A bank of air valves has to sit at the side of a steel shelf on a router's moving head, but the shelf is too narrow for it. Design what carries the overhanging end. One per machine, 30 a year.

Datum: the shelf's centreline, x outward; y from the valve bank's own centreline.

- Shelf: 8 thick, edge at x = 150, M6 threads at x = 75 and 130, y = ±30, and a clearance hole for M5 at x = 142, y = 0.
- Valve bank: 2.2 kg, flat base from x = 60 to 248 and 44 wide, standing 35 high at its two M5 x 40 screws, x = 142 and 238.
- Somebody will lean on the outer end at some point: 200 N at x = 248.
- The head accelerates sideways all day.

The valve bank overhangs the shelf by 98, so a flat plate under its whole length is enough. It is 5 mm S235, laser-cut, tumbled to take the edges off, and painted.

Over the shelf it is 84 wide, which puts the four M6 screws at y = ±30, clear of the 44 wide valve base, so the plate can be screwed down before the valves go on. Past the shelf's edge it tapers to 48 at x = 253, where the bending has died away.

Leaning on the end gives 200 x 98 / (84 x 5² / 6) = 56 MPa at the shelf's edge, a quarter of yield. The two M5 threads are cut in the plate itself. The 40 long screws leave 5 below the valve base, exactly its thickness.

The part in build123d (millimetres):

```python
"""Valve outrigger."""

from build123d import *

UP = Vector(0, 0, 1)


def pair(half, middle=0):
    return (middle - half, middle + half)


def grid(xs, ys, zs=0):
    """All points with these coordinates; each is a number or a tuple."""
    xs, ys, zs = (v if isinstance(v, tuple) else (v,) for v in (xs, ys, zs))
    return [(x, y, z) for x in xs for y in ys for z in zs]


CLEAR = {3: 3.4, 4: 4.5, 5: 5.5, 6: 6.6, 8: 9, 10: 11, 12: 13.5, 16: 17.5}
OUTRIGGER = 5
OUTRIGGER_SCREWS = ((75, 130), pair(30))
ISLAND_HOLES = (142, 238)
STAND = (Align.CENTER, Align.CENTER, Align.MIN)


def at(point, z=UP, x=None):
    return Plane(origin=point, x_dir=x, z_dir=z).location


def bosses(d, points, way, length, mode=Mode.ADD):
    with Locations(*[at(p, way) for p in points]):
        Cylinder(d / 2, length, align=STAND, mode=mode)


def holes(d, points, way, depth):
    bosses(d, points, way, depth, Mode.SUBTRACT)


def outline(corners, radius=0):
    with BuildSketch() as sketch:
        Polygon(*corners, align=None)
        if radius:
            fillet(sketch.vertices(), radius)
    return sketch.sketch


def outrigger(reach):
    with BuildPart() as piece:
        extrude(outline([(60, -42), (150, -42), (reach, -24), (reach, 24), (150, 42), (60, 42)], 6), OUTRIGGER)
        holes(CLEAR[6], grid(*OUTRIGGER_SCREWS), UP, OUTRIGGER)
    return piece.part


with BuildPart() as piece:
    add(outrigger(ISLAND_HOLES[1] + 15))
    holes(5, grid(ISLAND_HOLES, 0), UP, OUTRIGGER)

result = piece.part
```
